Four load cells weigh the feed bottles of a culture station, and this shelf carries them inside the housing, just below its roof. With x from the station's middle, y back from its front and z up from the bench, the cells stand on z 602 at x ±45, y 355 and 438, each with an M4 stud 5 mm long pointing down; the housing's side walls are 217 mm apart inside, the front panel's back is at y 306, pump motors reach up to z 586, and an upright plate at y 455 offers screw holes at x ±60, z 555. A full bottle with its pan weighs up to 0.6 kg, but one set down hard may knock a cell with 100 N. The cells' leads must reach the space below, other leads pass at both sides of the upright plate, and the yearly need is 160.

The cells need a floor of their own, so that pushing on the roof does not change the weight they read. A plate of 2 mm DC01, laser cut and folded once, spans the full 217 mm and is welded to both side walls. It runs from y 343 to 455.

For a 100 N knock at x 45, simple bending gives 100 × 63.5 × 153.5 / 217 = 4.5 N m. If only half the shelf's depth carries it, less the stud's hole, that is about 130 MPa, just below the yield of this steel. The welded ends lower it further.

The rear edge turns down 57 mm and takes two M3 clinch nuts, which tie the shelf to the upright plate. This flange stops at x ±75, so leads pass on both sides. M4 clinch nuts take the cells' studs, and a 24 mm hole in the middle of the four cells lets all their leads down by short ways.

CAD program (FreeCAD, mm):

```python
"""Cell shelf. Carries the four load cells under the roof."""

import math
import FreeCAD as App
import Part
from FreeCAD import Vector

LEAN = 8  # every front leans back by this angle
SHEET, SHEET_THICK, BEND_R = 1.5, 2, 2
CLINCH = {3: (4.2, 6.3, 1.5), 4: (5.4, 7.9, 2)}  # self-clinching nuts: hole, body, height
TOWER_W = 220
UNDER_Z = 40
ROOF_Z = 624
PANEL_Y = 224
BOTTLES = {"Small": dict(y=355, d=60, h=110, shoulder=11), "Large": dict(y=438, d=70, h=147, shoulder=20)}  # h with the cap
BOTTLE_X = 45
SHELF_Z = 600
CARRIER_Y = 455
CARRIER_SCREW_X = 60
SHELF_SCREW_Z = 555
SHELF_HOLE_Y = 395
TAN = math.tan(math.radians(LEAN))
SIDES = (-1, 1)


def both(xs):
    return [s * x for s in SIDES for x in xs]


def block(x, y, z):
    """A box between two values on each axis."""
    return Part.makeBox(x[1] - x[0], y[1] - y[0], z[1] - z[0], Vector(x[0], y[0], z[0]))


BOTTLE_PLACES = [(x, size["y"]) for size in BOTTLES.values() for x in both([BOTTLE_X])]

half, front = TOWER_W / 2 - SHEET, PANEL_Y + (SHELF_Z - UNDER_Z) * TAN + 40
bottom, top = SHELF_SCREW_Z - 10, SHELF_Z + SHEET_THICK
inner_y = CARRIER_Y - SHEET_THICK
bend_y, bend_z = inner_y - BEND_R, SHELF_Z - BEND_R  # centre of the bend


def on_bend(radius, angle):
    a = math.radians(angle)
    return Vector(-half, bend_y + radius * math.cos(a), bend_z + radius * math.sin(a))


outer = [on_bend(BEND_R + SHEET_THICK, a) for a in (0, 45, 90)]
inner = [on_bend(BEND_R, a) for a in (90, 45, 0)]
section = Part.Wire([
    Part.makePolygon([inner[2], Vector(-half, inner_y, bottom), Vector(-half, CARRIER_Y, bottom), outer[0]]).Edges[i]
    for i in range(3)
] + [Part.Arc(*outer).toShape()] + Part.makePolygon([
    outer[2], Vector(-half, front, top), Vector(-half, front, SHELF_Z), inner[0],
]).Edges + [Part.Arc(*inner).toShape()])
shelf = Part.Face(section).extrude(Vector(2 * half, 0, 0))

cuts = []
for s in SIDES:  # the flange leaves a cable way at each side
    cuts.append(block(sorted((s * (CARRIER_SCREW_X + 15), s * half)), (CARRIER_Y - 6, CARRIER_Y), (0, ROOF_Z)))
for x, y in BOTTLE_PLACES:
    cuts.append(Part.makeCylinder(CLINCH[4][0] / 2, ROOF_Z - SHELF_Z, Vector(x, y, SHELF_Z)))
cuts.append(Part.makeCylinder(24 / 2, ROOF_Z - SHELF_Z, Vector(0, SHELF_HOLE_Y, SHELF_Z)))
for x in both([CARRIER_SCREW_X]):
    cuts.append(Part.makeCylinder(CLINCH[3][0] / 2, SHEET_THICK, Vector(x, CARRIER_Y, SHELF_SCREW_Z), Vector(0, -1, 0)))

result = shelf.cut(cuts).removeSplitter()
Part.show(result)
```
